- Front wheel of a robotic mower; it swivels and rolls freely over grass.
- Axle: steel pin, 7.9 mm in diameter. All positions are from its centre.
- Fork: cheeks 33 mm apart at the axle; its crown is 48 mm above.
- The axle must run 40 mm above the lawn.
- Load: 19 N at rest; take 60 N for a downhill turn on one wheel. It also drops off kerbs.
- Speed: about 100 rpm.
- Turning on the spot must not scuff the turf.
- Wet clippings, grit, no greasing.
- 200,000 a year.

At 100 rpm and 60 N a plain bore is enough. Even if only a third of its length bears, the pressure is 0.7 MPa, so I leave out ball bearings, which grit would spoil anyway. Glass-filled nylon runs on the steel pin and survives kerbs.

The wheel is 80 mm in diameter, which sets the axle height and leaves 8 mm under the fork's crown for clippings. It is 30 mm wide so that it doesn't sink in, and its tread is slightly crowned with rounded edges, so it pivots on the turf without a sharp edge digging in.

A solid wheel would cool slowly and sink. Instead a 3.4 mm web in the middle joins hub and rim, with six ribs on each side. The tool parts in the mid-plane, so the bore is narrowest there, 8.1 mm, and opens toward both ends. The hub is 32.4 mm long and keeps the wheel centred between the cheeks with 0.3 mm a side.

The model, in build123d:

```python
"""Caster wheel, lying on its side: the origin is its centre, and the axle runs along z."""

import math
from build123d import *

DRAFT = 0.6  # least draft of mouldings, degrees
CASTER_R = 40
CASTER_W = 30
FORK_GAP = 16  # half the gap between the cheeks at the fork's crown; it widens to 16.5 at the axle
CASTER_AXLE = 8
SIDE = Plane.XZ  # sketches of x and z; its normal points to -y


def slope(degrees):
    return math.tan(math.radians(degrees))


def oblong(length, width, r, x=0.0, y=0.0):
    return [(x + a * length / 2, y + b * width / 2, r) for a, b in ((-1, -1), (1, -1), (1, 1), (-1, 1))]


def outline(corners, z=0.0, grow=0.0):
    """A closed wire through rounded corners (x, y, radius), moved outward by grow."""
    points = [Vector(c[0], c[1], z) for c in corners]
    way = math.copysign(1, sum(a.cross(b).Z for a, b in zip(points, points[1:] + points[:1])))
    bends = []
    for k, (p, corner) in enumerate(zip(points, corners)):
        a, b = (p - points[k - 1]).normalized(), (points[(k + 1) % len(points)] - p).normalized()
        turn = math.atan2(a.cross(b).Z, a.dot(b)) * way
        p += Vector(a.Y + b.Y, -a.X - b.X) * (way * grow / (1 + a.dot(b)))
        reach = max(corner[2] + math.copysign(1, turn) * grow, 0.3) * math.tan(abs(turn) / 2) if corner[2:] and corner[2] else 0
        bends.append((p - a * reach, a, p + b * reach, reach))
    edges = []
    for (start, heading, end, reach), following in zip(bends, bends[1:] + bends[:1]):
        edges += ([Edge.make_tangent_arc(start, heading, end)] if reach else []) + [Edge.make_line(end, following[0])]
    return Wire(edges)


def slab(corners, z0, z1, grow=0.0, draft=0.0, on=Plane.XY):
    """An outline at z0, grown by grow, that runs to z1 and narrows on its way by the draft."""
    if not draft:
        return on * Solid.extrude(Face(outline(corners, z0, grow)), (0, 0, z1 - z0))
    return on * Solid.make_loft([outline(corners, z0, grow), outline(corners, z1, grow - abs(z1 - z0) * slope(draft))], ruled=True)


def turned(profile, x=0.0, y=0.0):
    """A profile of (r, z) or (r, z, corner radius) revolved about an upright axis."""
    return Pos(x, y) * Rot(Z=53) * Solid.revolve(SIDE * Face(outline(profile)), 360, Axis.Z)


bore, hub, edge = CASTER_AXLE / 2 + 0.05, FORK_GAP + 0.2, CASTER_W / 2
half = [(bore + hub * slope(DRAFT), hub - 0.5), (bore + 0.7, hub), (bore + 3.4, hub), (bore + 3.6, 1.7), (CASTER_R - 4, 1.7), (CASTER_R - 3.8, edge), (CASTER_R - 1.2, edge, 1), (CASTER_R - 0.2, edge - 7, 20)]
with BuildPart() as wheel:
    add(turned([*half, (CASTER_R, 0), *((r, -z, *rest) for r, z, *rest in half[::-1]), (bore, 0)]))
    add([Rot(Z=a) * slab(oblong(CASTER_R - 8, 2.2, 0, CASTER_R / 2 + 2), 0, side * (edge - 4), draft=DRAFT) for a in range(0, 360, 60) for side in (1, -1)])

result = wheel.part
```
